Design half of a clamp for the top of a landing leg. Two identical halves close round the leg, a 16 mm tube with a 2 mm laminate wall, between two plates 31 mm apart.

There are two such clamps on each leg, 32 mm apart, the upper one near the leg's end. M3 bolts run through both plates, 11 mm to each side of the leg's axis. At the upper clamp, a third bolt on the axis passes through the leg too; the same half must serve both places.

The leg pushes sideways, parallel to the plates, with at most 900 N at each clamp; beyond that the leg itself breaks. The halves are put in from opposite sides, one before the leg and one after. Eight per aircraft, 800 a year.

With the halves going in from opposite sides, the joint between them lies midway between the plates. Each half is 15.2 mm high, so 0.6 mm stays open between the two and the bolts press on the leg before the halves can touch.

The worst push runs along that joint. The half bore therefore wraps the leg to within 0.3 mm of its middle, and both halves back it sideways. Over 15.4 x 6 mm, 900 N make 9.7 MPa.

I mill the halves from 6061, 29 mm wide and 6 mm thick, then drill them. The bolt holes, 11 mm out, leave 1.3 mm of metal to the bore. Every half gets the middle hole as well; only the upper clamp uses it, but one part then fits all eight places.

CAD program (CadQuery, mm):

```python
"""Leg clamp."""

import cadquery as cq

GAP = 31  # between the two plates that hold the clamp
M3_CLEAR = 3.4
CLAMP_T = 6
CLAMP_SLIT = 0.6
LEG_D = 16
LEG_CLAMP_W = 29
LEG_BOLT = 11

clamp = (
    cq.Workplane("XY", origin=(0, 0, CLAMP_SLIT / 2))
    .box(CLAMP_T, LEG_CLAMP_W, (GAP - CLAMP_SLIT) / 2, centered=(True, True, False))
    .cut(cq.Workplane("YZ").circle(LEG_D / 2).extrude(CLAMP_T, both=True))
    .faces(">Z")
    .workplane(origin=(0, 0, GAP / 2))
    .pushPoints([(0, y) for y in (LEG_BOLT, 0, -LEG_BOLT)])
    .hole(M3_CLEAR)
)

result = clamp
```
